Behind the main spar, the straight middle of a drone's rear wing needs a second upright member to join its covers and carry the elevator hinges. x = 0 is the wing's middle, z = 0 the chord line.

- It stands 195 mm behind the leading edge, between end ribs whose inner faces lie at x = ±496.
- The covers' inner faces there are at z = 20.4 and -8.1, glue allowed for.
- Ribs 2 mm thick cross it at x = ±112, ±195 and ±295. Each has a slot 1.7 mm wide, open at the top, down to z = 6.
- Hinge lugs are glued behind it at x = 0 and ±250, on feet 24 wide from z = -6 to 17. At ±250 a servo can push or pull with 155 N.
- A connector mount at x = 0 and two battery frames near x = ±396 are glued to its front.
- Damp air. 24 a year.

The ribs' slots decide the thickness: 1.5 mm plywood slides in with 0.2 mm of play for glue. Plywood also bonds well to everything that meets this web. It is cut by laser and varnished against damp.

The web is 991.8 mm long and 28.4 mm high, so it touches both covers along its whole length. Six slots, 2.2 mm wide, open downward and end at z = 6.2. They halve with the ribs' slots, so the web drops in from above and finds its place along the wing without a jig. About 14 mm of height stays whole over each slot.

The servo's 155 N acts across the sheet, which alone would be weak. But a lug's foot covers 23 of the 28.4 mm of height, so the load passes almost directly into the glued covers. Round the foot's edge the shear is 155 N / (94 x 1.5 mm²), about 1 MPa. The lugs need no holes.

CAD program (CadQuery, mm):

```python
"""Centre web."""

import cadquery as cq

KINK_X = 550
KINK_HALF = 40
CENTRE_X = KINK_X - KINK_HALF
GLUE = 0.1
FIT = 0.2
SPAR = 22
RIB_PLY = 2
WEB_PLY = 1.5
WEB_SPLIT = 6
JOINT_RIB = 14
CENTRE_RIBS = (-295, -195, -112, 112, 195, 295)

CENTRE_INSIDE = CENTRE_X - JOINT_RIB - GLUE

low, high = -8.064, 20.3604  # the glued edges, just inside the wing's skins

slots = (
    cq.Workplane("XZ")
    .pushPoints([(x, WEB_SPLIT + FIT - SPAR / 2) for x in CENTRE_RIBS])
    .rect(RIB_PLY + FIT, SPAR)
    .extrude(WEB_PLY, both=True)
)

result = (
    cq.Workplane("XY", origin=(0, 0, low))
    .box(2 * CENTRE_INSIDE, WEB_PLY, high - low, centered=(True, True, False))
    .cut(slots)
)
```
